Heats one column of eight wells in a deep-well plate from below. It floats on springs, 0.5 up or down from its place under a seated plate, and reaches up through the chamber's floor. y from the column's middle, z from the floor's top, in mm.
- Wells: pitch 9, 7.4 across, 118° conical bottoms with their tips at z 4.5; from z 12 up they are square and wider.
- A neighbouring strip may stand 9 away, centre to centre.
- The floor is 1.5 thick. A gasket is bonded round the strip from z 1.5 to 2.6.
- Two shoulder screws with M3 ends, 5 long, meet the underside at z −19, y ±18.
- Bought parts, entered from the rear end and kept below the floor: cartridge heater 5 x 60, 22 W; thermal fuse 4 x 12; sensor 3 x 12.
- From 25 to 105 °C within 5 minutes.
- Wiped with 70% ethanol.
- 2,400 a year, eight in each instrument.

Heat has to spread from one cartridge to eight wells, so the strip is 6061 aluminium, milled and anodised. It measures 8 x 74 x 29 mm. With its cartridge it stores about 36 J/K, so 80 K takes 36 x 80 / 22 = 131 s before losses.

Eight cups have the wells' own 118° cone, which a standard drill cuts, and touch them over nearly all of that face. Above the cone they are 7.8 mm wide, 0.2 mm clear of the well a side. In a strip 8 mm wide that would leave walls of 0.1 mm. Slots 3.5 mm deep take these away and leave four sturdy pins round each well.

The three bores lie one above the other in the rear end, with 1.4 mm of metal between them. The heater's is uppermost, nearest the wells, and still 0.95 mm below the floor, or 0.45 mm when the plate is out and the strip has sprung up, so no wire enters the wiped space. Each bore is 0.1 mm over size for thermal cement. Where the gasket sits, the sides are plain.

CAD program (CadQuery, mm):

```python
"""Heater strip. z runs up from its underside, which lies 19 below the floor's top.

CUP_Z, STRIP_Z and STRIP_TOP are heights in the instrument, where the floor's top is at 102.
"""

import math
import cadquery as cq

PITCH = 9
ROWS = [(k - 3.5) * PITCH for k in range(8)]
CUP_Z = 106.5
CUP_D = 7.8
CUP_CONE = 118
PIN_GAP = (4, 3)
PIN_H = 3.5
STRIP_W, STRIP_L, STRIP_R, STRIP_Z, STRIP_TOP = 8, 74, 2.2, 83, 112
PROBES = {"Heating element": (5, 60, 14), "Cut-out": (4, 12, 8), "Heater sensor": (3, 12, 3)}  # diameter, length and height in the strip
SCREW_D, SCREW_L = 3, 5
THREAD_PITCH = {3: 0.5, 4: 0.7, 5: 0.8}


def tap(body, spots, d, length):
    """Tapped 1.5 pitches past the screw's tip and drilled 2 further."""
    pitch = THREAD_PITCH[d]
    thread = cq.Workplane("XY").pushPoints(spots).circle(d / 2).extrude(length + 1.5 * pitch)
    drill = cq.Workplane("XY").pushPoints(spots).circle((d - pitch) / 2).extrude(length + 3.5 * pitch)
    return body.cut(thread).cut(drill)


def cupped(d, tip, top):
    """A round hole or body with the cone of a well's bottom."""
    rim = tip + d / 2 / math.tan(math.radians(CUP_CONE / 2))
    return (
        cq.Workplane("XZ")
        .polyline([(0, tip), (d / 2, rim), (d / 2, top), (0, top)])
        .close()
        .revolve(360, (0, 0, 0), (0, 1, 0))
    )


high = STRIP_TOP - STRIP_Z
strip = (
    cq.Workplane("XY")
    .box(STRIP_W, STRIP_L, high, centered=(True, True, False))
    .edges("|Z")
    .fillet(STRIP_R)
)

# slots leave four pins round each well
strip = (
    strip.faces(">Z")
    .workplane(origin=(0, 0, 0))
    .rect(PIN_GAP[1], 2 * STRIP_L)
    .cutBlind(-PIN_H)
    .rarray(PITCH, PITCH, 1, len(ROWS))
    .rect(2 * STRIP_W, PIN_GAP[0])
    .cutBlind(-PIN_H)
)

cup = cupped(CUP_D, CUP_Z - STRIP_Z, high)
for y in ROWS:
    strip = strip.cut(cup.translate((0, y, 0)))

for d, length, z in PROBES.values():  # set in thermal cement, below the floor
    probe = cq.Workplane("XZ", origin=(0, STRIP_L / 2, z)).circle((d + 0.1) / 2).extrude(length)
    strip = strip.cut(probe)

strip = tap(strip, [(0, -2 * PITCH), (0, 2 * PITCH)], SCREW_D, SCREW_L)

result = strip
```
